Six oil lines of a glass lifter change here from the valve hoses, which arrive from below, to the boom hoses, which leave upward, all with G1/4 ends that have 19 mm hexagons and carry up to 6 l/min at 160 bar, relieved at 180. One line must be adjustable by a needle cartridge with a G1/4 thread, whose Ø7 stem closes a 6 mm seat 38 mm below its shoulder and whose knob must be reachable from the machine's right side. The unit bolts with two M8 bolts to the rear walls of two boxes, at 165 mm either side of the machine's middle, may reach 263 mm to either side, the knob aside, and lives outdoors; 150 a year.

I use a bar of S235, 35 × 46 mm and 480 mm long, milled and drilled, then zinc-plated 12 µm thick. Its ports are plugged for the plating, which keeps zinc out of the threads and the oil. Blackening alone wouldn't keep rust off outdoors. It also serves as the bracket, since two 9 mm cross holes take the M8 bolts.

Five lines need only a straight G1/4 hole from bottom to top. On the left they are 40 mm apart, which leaves room for a spanner on the 19 mm hexagons. About 11 mm of steel stands either side of each thread.

The sixth line enters from below at 185 mm and leaves upward at 205 mm. A stepped bore from the right-hand end joins the two. Its 6 mm seat lies between them, so all the flow passes the needle. The 10 mm bore ends flat 38 mm below the shoulder, which puts the seat's edge at 197 mm, where the needle closes it. A drill point there would put the edge at 39.2 mm, which is 1.2 mm too deep for the needle. At 6 l/min the oil passes the open 6 mm bore at 3.5 m/s.

The rear face has no ports. Four blind G1/4 holes there would reach no passage and serve nothing, yet cost 600 threads a year. I ask the lifter's designer to leave out the four G1/4 screw plugs listed for such holes as well.

CAD program (build123d, mm):

```python
"""Manifold."""

import math
from build123d import *

CLEAR = {3: 3.4, 4: 4.5, 5: 5.5, 6: 6.6, 8: 9, 10: 11, 12: 13.5, 16: 17.5}
G14, G14_PITCH = 13.16, 1.337  # pipe thread G1/4
MANIFOLD = (35, 46)
MANIFOLD_Y = (-245, 235)
MANIFOLD_BOLT_Y = 165
MANIFOLD_PORTS = (-225, -185, -145, -105, 145)
THROTTLE_PORTS = (185, 205)
PORT_DEPTH = 15
SEAT_D, NEEDLE_ROOM_D, NEEDLE_ROOM_L = 6, 10, 38
SIDES = (-1, 1)
X, Y, Z = Vector(1, 0, 0), Vector(0, 1, 0), Vector(0, 0, 1)
UP = (Align.CENTER, Align.CENTER, Align.MIN)
CUT = Mode.SUBTRACT


def sin(degrees):
    return math.sin(math.radians(degrees))


def tan(degrees):
    return math.tan(math.radians(degrees))


def outline(*corners):
    """A face through corners (x, y); a third number rounds that corner."""
    points, edges, ends = [Vector(c[0], c[1]) for c in corners], [], []
    for k, (corner, p) in enumerate(zip(corners, points)):
        a, b = (points[k - 1] - p).normalized(), (points[(k + 1) % len(points)] - p).normalized()
        r, half = corner[2] if len(corner) > 2 else 0, a.get_angle(b) / 2
        ends.append((p + a * (r / tan(half)), p + (a + b).normalized() * (r / sin(half) - r), p + b * (r / tan(half))) if r else (p, None, p))
    for k, (first, middle, last) in enumerate(ends):
        if middle:
            edges.append(Edge.make_three_point_arc(first, middle, last))
        if (ends[(k + 1) % len(ends)][0] - last).length > 1e-4:
            edges.append(Edge.make_line(last, ends[(k + 1) % len(ends)][0]))
    face = Face(Wire(edges))
    return face if face.normal_at().Z > 0 else -face


def drill(d, points, way, depth):
    """Holes that start at points and run along way."""
    with Locations(*[aim(p, way) for p in points]):
        Cylinder(d / 2, depth, align=UP, mode=CUT)


def blind_hole(d, point, way, depth):
    """A hole that ends in the drill's point; a pipe thread's is that of its tap drill."""
    r = (d - G14_PITCH * (d == G14)) / 2
    drill(d, [point], way, depth)
    with Locations(aim(Vector(point) + way * depth, way)):
        Cone(r, 0, 0.6 * r, align=UP, mode=CUT)


def block(x, y, z, r=0, mode=Mode.ADD):
    """A box over the spans x, y and z, with upright edges rounded by r."""
    corners = [(x[0], y[0], r), (x[1], y[0], r), (x[1], y[1], r), (x[0], y[1], r)]
    extrude(outline(*corners).moved(Pos(0, 0, z[0])), z[1] - z[0], dir=Z, mode=mode)


def aim(point, way, x=None):
    """A place at point with its z along way."""
    way = Vector(way).normalized()
    return Plane(point, x or (X - way * way.X if abs(way.X) < 0.9 else Y), way).location


THROTTLE_BORES = [(SEAT_D, MANIFOLD[1] / 2 - 1), (G14, PORT_DEPTH)]
NEEDLE_BORES = [(SEAT_D, MANIFOLD_Y[1] - THROTTLE_PORTS[0] + 4), (G14, PORT_DEPTH)]

w, h = MANIFOLD
with BuildPart() as bar:
    block((-w / 2, w / 2), MANIFOLD_Y, (-h / 2, h / 2))
    drill(G14, [(0, y, -h / 2) for y in MANIFOLD_PORTS], Z, h)
    for s, y in zip(SIDES, THROTTLE_PORTS):  # the needle valve's seat lies between them
        for d, depth in THROTTLE_BORES:
            blind_hole(d, (0, y, s * h / 2), Z * -s, depth)
    for d, depth in NEEDLE_BORES:
        blind_hole(d, (0, MANIFOLD_Y[1], 0), -Y, depth)
    drill(NEEDLE_ROOM_D, [(0, MANIFOLD_Y[1], 0)], -Y, NEEDLE_ROOM_L)  # it ends flat, so that the needle reaches its seat
    drill(CLEAR[8], [(-w / 2, s * MANIFOLD_BOLT_Y, 0) for s in SIDES], X, w)

result = bar.part
```
